A scissor lift carries a work platform for people who insulate rotor coils. At one end two of its arms roll along guide rails under the platform. This part is the bed between one rail and the platform's frame.

- Frame: a 50 × 50 tube with 3 mm walls runs lengthwise and ends at a cross tube, also 50 wide. Both undersides are level.
- Platform: 3,070 long. From its other end a bar 1,650 long, for the arms' fixed pins, lies under the same lengthwise tube.
- Rail: 23 wide and 380 long. It starts 5 mm from the platform's end, and its centreline lies 15 mm beside the lengthwise tube's middle.
- Rail screws: six M6 at 60 pitch, the first 45 mm from the platform's end. They reach 7 mm past the rail's foot.
- The guide block is 70 wide and passes 5.5 mm from the rail's seat.
- Load: 400 kg over one corner and a quarter of the platform's estimated 440 kg, so 510 × 9.81 = 5.0 kN, pressing the rail against the frame.
- Both rails must lie level and parallel.
- Heated workshop; 20 a year.

The frame tube's 3 mm wall would give an M6 screw only three threads, and a welded tube isn't flat enough for a guide. So a flat bar of S235, 40 × 10 when finished, is sawn to 1,420 and welded under the tube. Only then is its face milled and tapped, together with the other rail's bed, so that weld distortion doesn't reach the guides.

Ten millimetres hold the screws' full 7 mm without letting them touch the tube. The thickness also keeps the welds to the tube clear of the bed's face, which the guide block passes with only 5.5 mm to spare.

The 40 width leaves 8.5 beside the rail's foot on each side. Because the rail lies off the tube's middle, the bar overhangs the tube by 10 on one side and rests on it over the other 30. The six M6 threads follow the rail's pitch of 60. The bar ends flush with the platform and runs on well past the rail's inner end, up to the fixed pins' bar: 3,070 − 1,650 = 1,420.

The model, in build123d:

```python
"""Upper shoe pad, the bed for the rail, drawn upside down: its milled face lies at z = 0 and looks up.
x runs from the rail's middle toward the platform's end, which lies at x = 195."""

from build123d import *

def grid(us, vs):
    return [(u, v) for u in us for v in vs]


def row(count, pitch, middle=0):
    return [middle + (i - (count - 1) / 2) * pitch for i in range(count)]


def about(size, middle=0):
    return (middle - size / 2, middle + size / 2)


AXIS_Y = 1260  # middle of the platform's length
DECK_W = 3070
PAD_W, PAD_T, FOOT_PAD_L = 40, 10, 1650
SHOE_RAIL_END = 2790
UPPER_RAIL_L, UPPER_RAIL_HOLES = 380, grid(row(6, 60), [0])  # under the platform
CUT = Mode.SUBTRACT
CENTRE = [(0, 0)]


def point(axis, level, place):
    u, v = place
    return {"X": (level, u, v), "Y": (u, level, v), "Z": (u, v, level)}[axis]


def block(x, y, z, mode=Mode.ADD):
    """A cuboid between three pairs of limits."""
    with Locations((sum(x) / 2, sum(y) / 2, sum(z) / 2)):
        Box(abs(x[1] - x[0]), abs(y[1] - y[0]), abs(z[1] - z[0]), mode=mode)


def boss(axis, diameter, span, places=CENTRE, mode=Mode.ADD):
    """Cylinders along an axis."""
    with Locations([point(axis, sum(span) / 2, place) for place in places]):
        Cylinder(diameter / 2, abs(span[1] - span[0]), rotation={"X": (0, 90, 0), "Y": (90, 0, 0), "Z": (0, 0, 0)}[axis], mode=mode)


def drill(axis, diameter, span, places=CENTRE):
    boss(axis, diameter, span, places, CUT)


rail_length = UPPER_RAIL_L
holes = UPPER_RAIL_HOLES

end = AXIS_Y + DECK_W / 2 - SHOE_RAIL_END + rail_length / 2
with BuildPart() as pad:
    block((end - DECK_W + FOOT_PAD_L, end), about(PAD_W), (-PAD_T, 0))
    drill("Z", 6, (-PAD_T, 0), holes)

result = pad.part
```
